A robot's wrist turns on two taper roller bearings, one in each cheek, and a screwed cap behind each presses on its outer ring. This part sits between cheek and cap and sets how far the cap goes in, and so the bearings' play. The cap's flange is 90 mm across; its spigot enters a 62 mm bore; six M5 screws stand on a 75 mm circle, the first on the horizontal. The gap is nominally 0.5 mm and comes out between 0.2 and 0.8 mm from one wrist to the next. The screws clamp with about 36 kN in all. 400 are needed a year.

The gap varies from wrist to wrist, so the thickness has to be chosen at assembly. That points to shim stock, which comes rolled to close thicknesses; 0.5 mm is the nominal one. Stainless 304 does not rust in a joint that stays shut for years.

The outline follows the cap, 90 mm across. The inside is 62.6 mm, so the shim clears the spigot and never touches the bearing. Six 5.5 mm holes let the M5 screws through and keep the ring in place; 3.4 mm of metal remains between hole and bore. The clamped area is about 3,140 mm², so 36 kN press it with 11 MPa, far too little to thin it. A laser cuts every thickness from the same outline.

The model, in OpenSCAD:

```openscad
// Cap shim.

$fn = 96;

bearing_od = 62;
cap = 90;
bolt_n = 6;
bolt_pcd = 75;
bolt_start = 0;
bolt_clear = 5.5;  // M5
SHIM = 0.5;  // under the wrist's two caps; chosen from 0.2 to 0.8 to set its bearings

module shim_blank() {
    difference() {
        circle(d = cap);
        circle(r = bearing_od / 2 + 0.3);
        for (i = [0 : bolt_n - 1])
            rotate(bolt_start + i * 360 / bolt_n)
                translate([bolt_pcd / 2, 0])
                    circle(d = bolt_clear);
    }
}

linear_extrude(SHIM)
    shim_blank();
```
